- Frames a robot's separate chest plate and covers its belly and flanks. It is in another colour than the plate.
- Datum: waist centre; −y forward, z up.
- Chest plate: its edge runs through (0, 80), (±73, 88), (±99, 155), (±129, 253) and (±81, 312) in x and z.
- Back shell: meets at y = 0. It is fixed to the trunk's frame, and its screws reach forward at (±104, 128) and (±91.5, 311).
- Shoulder trims: ovals 108 mm deep, from z = 176 to 322, beyond x = ±97.
- Inside: two drives 86 mm across, along y, centred on (±45, 92).
- The trunk tilts 30° forward, 15° back and 15° sideways over the waist's yoke, which reaches forward to y = −35, and the two rods behind it. These need an opening 164 mm wide, from y = −38 backward, up to z = 48.
- 100 a year; wiped daily.

A separate chest plate leaves this piece as a deep belly with two flanks that rise beside the plate. Parting the colours at a real joint, with a 0.4 mm gap, saves masking when they are painted.

The shell has no screws into the frame. It hangs on the back shell by four M3 screws, two at the waist and two beside the neck. They come from behind into brass inserts, so no heads show in front.

The belly spreads quickly from 112 mm at the bottom to over 200 mm at z = 72, to enclose the two drives. Its floor is cut away to leave the 164 mm opening for the yoke and rods. The flanks are also cut out around the shoulder trims, 0.4 mm clear.

So large a mould would not pay at 100 a year. PA12 is powder printed with a 2 mm wall, sanded and painted.

The model, in CadQuery:

```python
"""Trunk front shell."""

import math
import cadquery as cq

WALL = 2
SEAM = 0.4
POST = 9
POST_PILOT = 1.5
TRUNK_ROWS = [(26, 56, 42, 58, 3), (29, 70, 55, 70, 3), (36, 83, 64, 79, 3), (46, 93, 70, 86, 3), (72, 104, 79, 96, 3), (120, 113, 86, 109, 3.2),
              (150, 117, 88, 113, 3.4), (178, 121, 88, 113, 3.5), (201, 126, 88, 113, 3.6), (231, 140, 85, 113, 3.6), (260, 146, 79, 112.5, 3.6),
              (287, 139, 68, 111.5, 3.4), (304, 127, 53, 106, 3.2), (313, 113, 39, 99, 3), (317, 94, 24, 87, 3)]
CHEST_EDGE = [(0, 80), (45, 82), (73, 88), (90, 110), (99, 155), (108, 198), (122, 230), (129, 253), (117, 282), (93, 301), (81, 312), (78, 330)]
TRIM_Z, TRIM_ROW = 250, (97, 54, 74, 72, 2.1)
TRUNK_TIES = [(-104, 128), (104, 128), (-91.5, 311), (91.5, 311)]


def polar(radius, angle):
    return radius * math.cos(math.radians(angle)), radius * math.sin(math.radians(angle))


RIM = [360 * k / 32 for k in range(32)]


def rim(half, ahead, behind, fullness):
    """Points round a superellipse."""
    points = []
    for c, s in (polar(1, a) for a in RIM):
        scale = (abs(c) ** fullness + abs(s) ** fullness) ** (-1 / fullness)
        points.append((half * c * scale, (behind if s > 0 else ahead) * s * scale))
    return points


def closed_curve(points):
    return cq.Wire.assembleEdges([cq.Edge.makeSpline(points, periodic=True, parameters=list(range(len(points) + 1)))])


def even(rows, count):
    """Rows at even steps, on curves that pass through the given ones and never overshoot them."""
    steps = [math.hypot(b[0] - a[0], max(abs(v - u) for u, v in zip(a[1:-1], b[1:-1]))) for a, b in zip(rows, rows[1:])]
    rates = [[(v - u) / h for u, v in zip(a, b)] for a, b, h in zip(rows, rows[1:], steps)]
    slopes = [rates[0], *([2 * p * q / (p + q) if p * q > 0 else 0 for p, q in zip(a, b)] for a, b in zip(rates, rates[1:])), rates[-1]]
    out = []
    for i in range(count):
        s, k = i * sum(steps) / (count - 1), 0
        while k < len(steps) - 1 and s > steps[k]:
            s, k = s - steps[k], k + 1
        t, h = s / steps[k], steps[k]
        out.append([(1 + 2 * t) * (1 - t) ** 2 * a + t * (1 - t) ** 2 * h * p + t * t * (3 - 2 * t) * b + t * t * (t - 1) * h * q
                    for a, b, p, q in zip(rows[k], rows[k + 1], slopes[k], slopes[k + 1])])
    return out


def rings(rows, count):
    return [[cq.Vector(u, v, row[0]) for u, v in rim(*row[1:])] for row in even(rows, count)]


def skin(grid):
    """The outer body through rings of points, and the room inside its wall."""
    inner = []
    for i, ring in enumerate(grid):
        before, after = grid[max(i - 1, 0)], grid[min(i + 1, len(grid) - 1)]
        normals = [(ring[(k + 1) % len(ring)] - ring[k - 1]).cross(after[k] - before[k]).normalized() for k in range(len(ring))]
        middle = sum(ring, cq.Vector()) * (1 / len(ring))
        way = math.copysign(1, normals[0].dot(ring[0] - middle))
        inner.append([p - n * (way * WALL) for p, n in zip(ring, normals)])
    for end, out in ((0, -1), (-1, 1)):
        stop = grid[end][0].z - out * WALL
        last = inner.pop(end)
        while max(out * p.z for p in inner[end]) > out * stop - 0.1:
            last = inner.pop(end)
        flat = [cq.Vector(p.x, p.y, stop) for p in last]
        inner = [flat, *inner] if end == 0 else [*inner, flat]
    return tuple(cq.Solid.makeLoft([closed_curve(ring) for ring in g]) for g in (grid, inner))


TIE_SEAT = -SEAM / 2 - POST_PILOT  # where the two posts of a tie meet


def edge_region(points, top, grow=0):
    """What lies above a curve that is given by its right half, moved out by grow."""
    curve = cq.Edge.makeSpline([cq.Vector(x, z, 0) for x, z in [*[(-x, z) for x, z in points[:0:-1]], *points]])
    moved = []
    for t in range(41):
        p, tangent = curve.positionAt(t / 40), curve.tangentAt(t / 40)
        moved.append((p.x + tangent.y * grow, p.y - tangent.x * grow))
    return (
        cq.Workplane("XZ")
        .spline(moved)
        .lineTo(moved[-1][0], top)
        .lineTo(moved[0][0], top)
        .close()
        .extrude(150, both=True)
    )


# shell, with posts that run out to its wall
outer, room = skin(rings(TRUNK_ROWS, 36))
posts = cq.Workplane("XZ", origin=(0, 20, 0)).pushPoints(TRUNK_TIES).circle(POST / 2).extrude(300)
part = cq.Workplane(obj=outer).cut(cq.Workplane(obj=room).cut(posts))

# front half
part = part.intersect(cq.Workplane("XZ", origin=(0, -SEAM / 2, 0)).rect(400, 800).extrude(200))

# side openings
for s in (1, -1):
    opening = rim(*(v + SEAM for v in TRIM_ROW[1:4]), TRIM_ROW[4])
    part = part.cut(
        cq.Workplane("YZ", origin=(s * (TRIM_ROW[0] - SEAM), 0, TRIM_Z))
        .spline(opening, periodic=True, parameters=list(range(len(opening) + 1)), makeWire=True)
        .extrude(s * 80)
    )

# for the waist's yoke and rods
part = part.cut(cq.Workplane("XY", origin=(0, 13, 25)).rect(164, 102).extrude(23).edges("|Z").fillet(22))

# chest plate
part = part.cut(edge_region(CHEST_EDGE, 340, SEAM))

# tie sockets
for d, depth in ((6.3, -TIE_SEAT), (4, 5 - TIE_SEAT), (3.2, 7 - TIE_SEAT)):
    part = part.cut(cq.Workplane("XZ").pushPoints(TRUNK_TIES).circle(d / 2).extrude(depth))

result = part
```
